A nylon propeller creeps if a nut clamps its hub. Design an insert to go between hub and shaft, so that the propeller stays tight and true.

Take zero where the shaft's taper meets its thread, ahead positive. The taper grows from 6 mm at zero to 7.98 mm at +3, and the shaft stays 7.98 from there on. A 3 mm cross pin, 12 mm long, sits at +17. Aft of zero the shaft is M6, with a washer and a locknut tightened to 3 N m.

The hub is 20 mm in diameter and runs from +42 to -5. Its inside will be shaped to suit your part. The drive gives up to 1.2 N m, with about 18 N of thrust ahead. It all stands in sea water. One per vehicle, 20 a year.

The nut must press on metal only. So the sleeve reaches 0.5 mm out of the hub's aft end, and its own inner cone stops it on the shaft's taper.

With 3 N m the nut pulls about 3/(0.2 × 0.006) = 2,500 N. The cone's contact, from 7.98 down to 6.6 mm, has 15.8 mm² seen along the axis. With friction of 0.15 that is about 110 MPa, which 316 stainless bears. Bore, cone and outside are turned in one holding, and the hub is held centred on the sleeve while its epoxy sets, so the propeller runs true.

The sleeve is 12 mm outside and 26.5 long. At its fore end a slot, 3.2 wide and 6.5 deep, drops over the pin. Its floor stays 1 mm clear, so the pin carries torque and never takes the nut's pull.

Over the last 5.5 mm two flats, 9 mm apart, turn the hub, and the steps where they begin take its thrust. Epoxy fills the play and holds the hub against thrust astern.

CAD program (build123d, mm):

```python
"""Propeller sleeve. Its z runs aft from its fore end, which is the brief's +21; SHAFT_PLAIN (the brief's zero) and SLEEVE_START are counted aft from the vehicle's nose."""

from build123d import *

SHAFT_PLAIN = 1463
SHAFT_R = 3.99
THREAD_R, SHAFT_TAPER = 3, 3  # the taper is the seat against which the nut draws the propeller's sleeve
SLEEVE_START, SLEEVE_LENGTH, SLEEVE_R, SLEEVE_BORES = 1442, 26.5, 6, (8.03, 6.6)  # it stands 0.5 out of the hub, so the nut's 3 N m clamp metal only
SLEEVE_FLATS, SLEEVE_SLOT = (9, 5.5), (3.2, 6.5)  # the flats turn the hub and their steps take its thrust: across, length; the slot's floor stays clear of the pin: width, depth
SLEEVE_STEP = SLEEVE_LENGTH - SLEEVE_FLATS[1]
UP = (Align.CENTER, Align.CENTER, Align.MIN)


def half_section(*points):
    """The outline (radius, z) of a turned piece."""
    with BuildSketch(Plane.XZ) as section:
        with BuildLine():
            Polyline(*points, close=True)
        make_face()
    return section.sketch


def on_taper(d):
    """Where in the sleeve the shaft's taper has this diameter."""
    return d / 2, SHAFT_PLAIN - SLEEVE_START - SHAFT_TAPER * (d / 2 - THREAD_R) / (SHAFT_R - THREAD_R)


SLEEVE_ROOM = [(SLEEVE_BORES[0] / 2 + 0.3, 0), (SLEEVE_BORES[0] / 2, 0.5), *map(on_taper, SLEEVE_BORES)]

with BuildPart() as sleeve:
    revolve(half_section(*SLEEVE_ROOM, (SLEEVE_BORES[1] / 2, SLEEVE_LENGTH), (SLEEVE_R, SLEEVE_LENGTH), (SLEEVE_R, 0)), Axis.Z)
    Box(3 * SLEEVE_R, *SLEEVE_SLOT, align=UP, mode=Mode.SUBTRACT)
    with Locations(*[(0, side * (SLEEVE_FLATS[0] + SLEEVE_R) / 2, SLEEVE_STEP) for side in (1, -1)]):
        Box(2 * SLEEVE_R, SLEEVE_R, SLEEVE_FLATS[1], align=UP, mode=Mode.SUBTRACT)

result = sleeve.part
```
